Two gear spindles in a servo need a plain bearing at each end, four alike per servo and so 6,000 a year.
- Journals: hardened and ground steel, 1.97 mm. They reach 1.4 mm into the holes on the motor's side and 1.7 mm into the other two; the last 0.2 mm is chamfered.
- Housings: aluminium, with 4.0 mm reamed holes. Behind two of them, a motor's face lies 1.6 mm below the hole's mouth.
- The spindle's shoulder stands 0.38 mm off the mouth and may rub there lightly; spur teeth give no steady thrust.
- Load: up to 87 N per bearing at standstill, a third of that in motion.
- Speed: 1,250 rpm on one spindle; 6,740 rpm on the other, which carries about a third of the load.
- Greased once, for life; case temperature up to about 80 °C.

The shorter journals, on the motor's side, bear from 1.2 mm below the hole's mouth to 0.2 mm above it, where the bore's chamfer begins. With 87 N on a 2 mm journal, that 1.4 mm of bearing length gives 87 / (2 × 1.4) = 31 MPa at standstill. Phosphor bronze takes that and tolerates sparse grease.

The body is 1.5 mm long, so it stops 0.1 mm short of the motor's face. A flange 0.3 mm thick and 4.8 mm across sets the depth when the bush is pressed in, adds bearing length and gives the spindle's shoulder a bronze face with 0.08 mm of play.

Outside, the bush measures 4.02 mm, a 0.02 mm press in the aluminium, with a tapered lead at the plain end. The bore is 2.0 mm and closes slightly in pressing; the 1.97 mm journal allows for it.

Bore and outside are turned and reamed in one holding, so the spindle runs true to its housing hole. The flange is faced afterwards.

The model, in CadQuery:

```python
"""Small bush."""

import cadquery as cq

SMALL_BUSH = (2, 4, 4.8, 1.5)
BUSH_FLANGE = 0.3
BUSH_GRIP = 0.02
NOSE_RELIEF = 0.2


def section(*points):
    """Half section (radius, z) of a turned piece."""
    return cq.Workplane("XZ").polyline(points).close()


def bush_outside(outside, length, nose=0.0):
    """Diameter and level along the outside of a bush, from its plain end to its flange."""
    seat_d, slim = outside + BUSH_GRIP, outside - NOSE_RELIEF
    lead = [(slim - 0.2, -length - nose), (slim, 0.1 - length - nose), (slim, -length)] if nose else [(seat_d - 0.3, -length)]
    return [*lead, (seat_d, 0.15 - length), (seat_d, 0)]


def make_bush(bore, outside, flange, length, nose=0.0, collar=BUSH_FLANGE):
    r = bore / 2
    half = section((r, -length - nose), *[(d / 2, z) for d, z in bush_outside(outside, length, nose)], (flange / 2, 0),
                   (flange / 2, collar), (r + 0.1, collar), (r, collar - 0.1))
    return half.revolve(360, (0, 0, 0), (0, 1, 0))


result = make_bush(*SMALL_BUSH)
```
